- Job: joins the two hulls of a small survey boat and is the floor of its equipment space.
- Datum: x from the centreline, y aft from mid-length.
- Inner hull faces: x = ±296 at y = -655, ±245 from y = -150 to 150, ±280 at y = 850, with fair curves between. The hull skins are 4 mm thick.
- From y = -140 to 380 the skins end at this piece's underside, so that battery packs can pass over it into the hulls. At y = -500 and 660 they have slots for it, 61.2 mm long.
- Front edge: butts a cross beam at y = -655, which laps 15 mm over it. Aft edge: y = 850.
- A transducer hangs below (0, 110) on four M5 screws in a 42 mm square; its cable gland is M20. Screws and gland are threaded into an 8 mm aluminium plate above, which is glued to a 4 mm plywood doubler; this is glued to the panel, 100 mm wide and 212 mm long, and fills the space from batten to batten.
- Load: 10 kg of instruments, standing on two crosswise battens glued on at y = -12 and 232.
- Spray below, condensation above. Three a year.

This piece sets the spacing of the hulls, so I make it one flat panel that locates them. It is 4 mm plywood, cut by laser and sealed in epoxy; the curved edges then come straight from the cutting file.

Tenons on each edge reach through the skins and end flush with their inner faces. The long one, 520 mm, lies amidships on the lowered edges of the skins, and the two of 60 mm fix the ends, so the hulls cannot slide fore and aft while the glue sets.

On its own, 4 mm over a 490 mm span would sag by about 10 mm under 98 N at the middle. The glued battens stiffen that span, so the panel can stay thin.

For the transducer there is a 21 mm hole, 0.5 mm clear all round an M20 thread, and four 5.5 mm holes. The panel doesn't carry the transducer alone: the doubler takes a knock on it to the battens.

The part in OpenSCAD (millimetres):

```openscad
// Tunnel roof.

$fn = 96;

SIDES = [1, -1];  // port, starboard
CLEAR_M5 = 5.5;  // clearance hole, ISO 273
LEAD_IN = 0.5;
BOW = -850;
STERN = 850;
KEEL = 145;
DRAFT = 90;
WATER = KEEL + DRAFT;
DECK = WATER + 145;  // top of the deck
TUNNEL = WATER + 100;  // underside of the tunnel roof
HULL_X = 345;  // centre line of a hull
HULL_W = 200;  // width of a hull
STEM_W = 14;
STEM_RAKE = 17;
ENTRY = 14;  // half angle of a bow
ENTRY_FLAT = 100;  // its straight length
// the sides close in toward the transom
RUN_Y = 150;
RUN = 5.5;
RUN_R = 7000;
SKIN = 4;
ROOF_TENON = 60;
ROOF_TENON_Y = [-500, 660];
WELL_Y = [-140, 380];  // here the inner sides end at the tunnel roof, so that the packs pass
BRIDGE_Y = -695;
BEAM_W = 55;
BEAM_REBATE = 15;
FLOOR = TUNNEL + SKIN;
ROOF_FRONT_Y = BRIDGE_Y + BEAM_W - BEAM_REBATE;
ENTRY_R = ((HULL_W - STEM_W) / 2 - ENTRY_FLAT * sin(ENTRY)) / (1 - cos(ENTRY));
SHOULDER = ENTRY_FLAT * cos(ENTRY) + ENTRY_R * sin(ENTRY);  // from the stem, square to it, to the full width
HATCH_Y = 110;
PAD_HOLES = 42;
GLAND_D = 20;
ARC_STEPS = 48;
eps = 1;

function grid(width, length) = [for (x = [-1, 1], y = [-1, 1]) [x * width / 2, y * length / 2]];

PAD_SCREWS = grid(PAD_HOLES, PAD_HOLES);

// Half the width of a hull, inset from its skin.
function half_width(y, z, inset = 0) =
    let (
        v = (y - BOW) * cos(STEM_RAKE) + (z - DECK) * sin(STEM_RAKE),
        bent = min(max(y - RUN_Y, 0), (RUN_R - inset) * sin(RUN))
    )
    v < SHOULDER - (ENTRY_R - inset) * sin(ENTRY)
        ? STEM_W / 2 + v * tan(ENTRY) - inset / cos(ENTRY)
    : v < SHOULDER
        ? HULL_W / 2 - ENTRY_R + sqrt(pow(ENTRY_R - inset, 2) - pow(SHOULDER - v, 2))
    : HULL_W / 2 - RUN_R + sqrt(pow(RUN_R - inset, 2) - pow(bent, 2)) - max(y - RUN_Y - bent, 0) * tan(RUN);

// The y that lies v behind the stem at height z.
function behind_stem(v, z) = BOW + (v - (z - DECK) * sin(STEM_RAKE)) / cos(STEM_RAKE);

// Points on the shallow arc from a through b to c, bulging toward +x.
function arc(a, b, c) =
    let (
        p = b - a,
        q = c - a,
        centre = a + [q.y * (p * p) - p.y * (q * q), p.x * (q * q) - q.x * (p * p)] / (2 * cross(p, q)),
        r = norm(a - centre),
        from = atan2(a.y - centre.y, a.x - centre.x),
        to = atan2(c.y - centre.y, c.x - centre.x)
    )
    [for (i = [0 : ARC_STEPS])
        let (t = from + (to - from) * i / ARC_STEPS)
        centre + r * [cos(t), sin(t)]];

// The outline of a hull at height z.
module waterplane(z, inset = 0) {
    stem = behind_stem(0, z);
    entry = behind_stem(SHOULDER - (ENTRY_R - inset) * sin(ENTRY), z);
    shoulder = behind_stem(SHOULDER, z);
    run = RUN_Y + (RUN_R - inset) * sin(RUN);
    p = [for (y = [stem, entry, (entry + shoulder) / 2, shoulder, RUN_Y, (RUN_Y + run) / 2, run, STERN])
        [half_width(y, z, inset), y]];
    side = concat([p[0]], arc(p[1], p[2], p[3]), arc(p[4], p[5], p[6]), [p[7]]);
    polygon(concat(side, [for (i = [len(side) - 1 : -1 : 0]) [-side[i].x, side[i].y]]));
}

module hulls(inset = 0) {
    for (s = SIDES)
        translate([s * HULL_X, 0])
            waterplane(FLOOR, inset);
}

// A rectangle; the first two values lie across the boat (x), the last two along it (y).
module span(x0, x1, y0, y1) {
    translate([x0, y0])
        square([x1 - x0, y1 - y0]);
}

module tenons() {
    difference() {
        for (y = concat([WELL_Y], [for (c = ROOF_TENON_Y) [c - ROOF_TENON / 2, c + ROOF_TENON / 2]]))
            span(-HULL_X, HULL_X, y[0], y[1]);
        hulls(SKIN);
    }
}

module roof() {
    linear_extrude(SKIN)
        difference() {
            union() {
                intersection() {
                    difference() {
                        span(-HULL_X, HULL_X, ROOF_FRONT_Y, STERN);
                        hulls();
                    }
                    // between the centre lines of the hulls
                    span(-HULL_X + eps, HULL_X - eps, ROOF_FRONT_Y, STERN);
                }
                tenons();
            }
            translate([0, HATCH_Y]) {  // for the transducer
                circle(GLAND_D / 2 + LEAD_IN);
                for (p = PAD_SCREWS)
                    translate(p)
                        circle(CLEAR_M5 / 2);
            }
        }
}

roof();
```
